- The leaf that shuts a robot's lower cabin; it slides 240 mm up to open, inside a second leaf.
- Datum: middle of the mouth, at floor level; y towards the guest.
- Shut, it spans from a sill at z = 6.5 to behind the upper leaf's edge at z = 327.5.
- Inside it: cabin lips reach y = 24 up to x = ±135, then slant back to y = 0 at x = ±163.7.
- Outside it: the other leaf's inner face, flat at y = 34, with corners of radius 77 about x = ±125, y = −43.
- Finger guards at each side: front face at y = −13, from x = ±173 to ±193.
- Carried by two steel arms, outer faces at x = ±169.5, M3 threads at y = −21, z = 49.5 and 314.5.
- A trapped hand may push it back with 75 N.
- Seen and touched by guests; 3,000 a year.

Between the lips and the outer leaf there are only 10 mm. A 3 mm wall in the middle leaves 3 mm inside and 4 outside.

A flat leaf would leave the sides open, so I fold them back along the slanted lips, with a 30 mm inside radius. At the lips' corners this radius cuts the inside gap to 1.8 mm. The folds also stiffen the leaf, and they end just ahead of the finger guards.

It is 332 mm high, from z = 7.5 to 339.5, so it laps 12 mm behind the upper leaf. Its lower edge is the one that comes down on a hand, where square corners would dig in, so both have a 1 mm radius.

Four lugs, 34 mm wide and 1.4 thick at the screws, lie flat on the arms' outer faces and run into the slanted sides. Four screws share the 75 N.

The lugs are that thin because guests look at this leaf: with their draft, lugs of 2.5 mm would reach 2.9 at the 3 mm wall, and leave sink marks on its outside. These reach 1.8 at the wall, about 60% of it; at 19 N a screw that is still ample.

PC-ABS takes knocks better than plain ABS. The leaf is injection moulded and drawn towards the guest. The lug holes lie across that draw, so they are drilled in a jig and the mould stays without slides.

The model, in CadQuery:

```python
"""Lower door. The brief's datum lies at (0, 208, 235.5) here; the axes point the same way."""

import math
import cadquery as cq

Z = cq.Vector(0, 0, 1)
BOTH = (-1, 1)
CLEAR = {3: 3.4, 4: 4.5, 5: 5.5, 6: 6.6, 8: 9}  # ISO 273 clearance holes
WALL = 3
LOWER_DOOR_Z = (243, 575)
LUG_W, LUG_T = 34, 1.4  # thin, so that the lugs leave no sink marks
LOWER_DOOR, LOWER_DOOR_R = [(138, 236.5), (185, 199)], 30  # half of its middle line in plan
POST_X = 181
ARM_U = 11.5
ARM_T = 2
DOORS = {  # lane: arms outside (1) or inside (-1) POST_X; lugs and lug_y: heights and y of the lug screws, shut
    "lower": dict(lane=-1, lugs=(285, 550), lug_y=187),
}


def folded(line, t, r, z):
    """A wall t thick along a middle line, between two heights, with inside radius r at each bend."""
    line = [cq.Vector(*p) for p in line]
    ways = [(b - a).normalized() for a, b in zip(line, line[1:])]
    pairs = list(zip(ways[:1] + ways, ways + ways[-1:]))
    mitres = [Z.cross(a + b) * (t / 2 / (1 + a.dot(b))) for a, b in pairs]
    outline = [p - m for p, m in zip(line, mitres)] + [p + m for p, m in zip(line, mitres)][::-1]
    wall = cq.Workplane("XY", origin=(0, 0, z[0])).polyline(outline).close().extrude(z[1] - z[0])
    for p, m, (a, b) in list(zip(line, mitres, pairs))[1:-1]:
        for side in BOTH:
            corner = p + m * side
            edge = cq.selectors.NearestToPointSelector((corner.x, corner.y, sum(z) / 2))
            wall = wall.edges("|Z").edges(edge).fillet(r if a.cross(b).z * side > 0 else r + t)
    return wall


def screw_lug(reach, w=LUG_W, t=LUG_T):
    """A lug for a screw at the origin; the wall is reach away along y. Behind the seat it has draft."""
    seat, tip = 4, -6
    rise = (reach - seat) * math.tan(math.radians(0.6))
    side = (
        cq.Workplane("YZ")
        .polyline([(tip, 0), (seat, 0), (reach, -rise), (reach, t + rise), (seat, t), (tip, t)])
        .close()
        .extrude(w, both=True)
    )
    return (
        cq.Workplane("XY")
        .polyline([(1 - w / 2, tip), (w / 2 - 1, tip), (w / 2, reach), (-w / 2, reach)])
        .close()
        .moveTo(0, 0)
        .circle(CLEAR[3] / 2)
        .extrude(2 * t, both=True)
        .intersect(side)
    )


def lug_x(door):
    """The outer face of a door's arm, on which its lugs lie."""
    return POST_X + door["lane"] * (ARM_U + ARM_T / 2) + ARM_T / 2


def lug_seats(door):
    return [
        cq.Plane(origin=(s * lug_x(door), door["lug_y"], z), xDir=(0, 0, -s), normal=(s, 0, 0))
        for s in BOTH
        for z in door["lugs"]
    ]


line = [(-x, y) for x, y in LOWER_DOOR[::-1]] + LOWER_DOOR
door = folded(line, WALL, LOWER_DOOR_R, LOWER_DOOR_Z)
door = door.faces("<Z").edges().fillet(1)  # the edge that comes down on a hand

lug = screw_lug(24).val()
for seat in lug_seats(DOORS["lower"]):
    door = door.union(cq.Workplane(obj=lug.moved(cq.Location(seat))))

result = door
```
